Each side of a small robot's welded chassis needs a lengthwise member: two per robot, two a year. Take the wheel axle's middle as datum, with x outward, y to the rear and z up from the floor.

The member closes the gap between two solid 20 mm square posts centred at x 300, whose facing sides are at y ±265.4. Four 20 mm square cross tubes butt against its inner side at x 290, at y ±78 and ±176, between z 40.5 and 60.5. Castor plates are welded on its top. All these joints are welded right round.

The worst load comes when the robot is about to tip backward: 251 N upward from a castor, 101 mm behind the rear face of the last cross tube. The robot stays indoors.

The cross tubes and posts are 20 mm square, so I use 20 mm square tube here too. Every joint is then flush, and the castor plates lie flat across rail and cross tube.

The tipping load bends the overhanging end with 251 x 101 = 25 N m. With a 1.5 mm wall and rounded corners the section modulus is about 585 mm³, which gives 43 MPa. S235 yields at 235, so a thicker wall would only add weight.

The rail is sawn square to 530.9 mm, to fit between the posts. Welding closes both ends, and the hot air inside would blow through the last bead. A 4.5 mm hole through one wall at mid-length lets it out.

The part in build123d (millimetres):

```python
"""Side rail, from the middle of one end: z runs along the robot, and the -y side, with the vent, faces outward."""

from build123d import *

COVER_T = 1.52
LINK_T = 3.04
CLEAR = {3: 3.4, 4: 4.5, 5: 5.5, 6: 6.6, 8: 9, 10: 10.5}
BASE_PLAN = (366, 330, 290)
SHIM_T = LINK_T
TUBE = 20
TUBE_WALL = 1.5
TUBE_R = 3
POST_Y = BASE_PLAN[2] - COVER_T - SHIM_T - TUBE / 2
RAIL_L = 2 * POST_Y - TUBE
UP = Vector(0, 0, 1)
FRONT = Vector(0, -1, 0)


def at(point, z_dir=UP, x_dir=None):
    """The place at a point, with its z along z_dir."""
    return Plane(origin=point, x_dir=x_dir, z_dir=z_dir).location


def holes(places, d, depth=8):
    with Locations(*places):
        Hole(d / 2, depth)


def square_tube(size, wall_t, length):
    with BuildSketch() as section:
        RectangleRounded(size, size, TUBE_R)
        RectangleRounded(size - 2 * wall_t, size - 2 * wall_t, TUBE_R - wall_t, mode=Mode.SUBTRACT)
    extrude(section.sketch, length)


def side_rail_vents():
    return [at((0, -TUBE / 2, RAIL_L / 2), FRONT)]


with BuildPart() as rail:
    square_tube(TUBE, TUBE_WALL, RAIL_L)
    holes(side_rail_vents(), CLEAR[4], 3)

result = rail.part
```
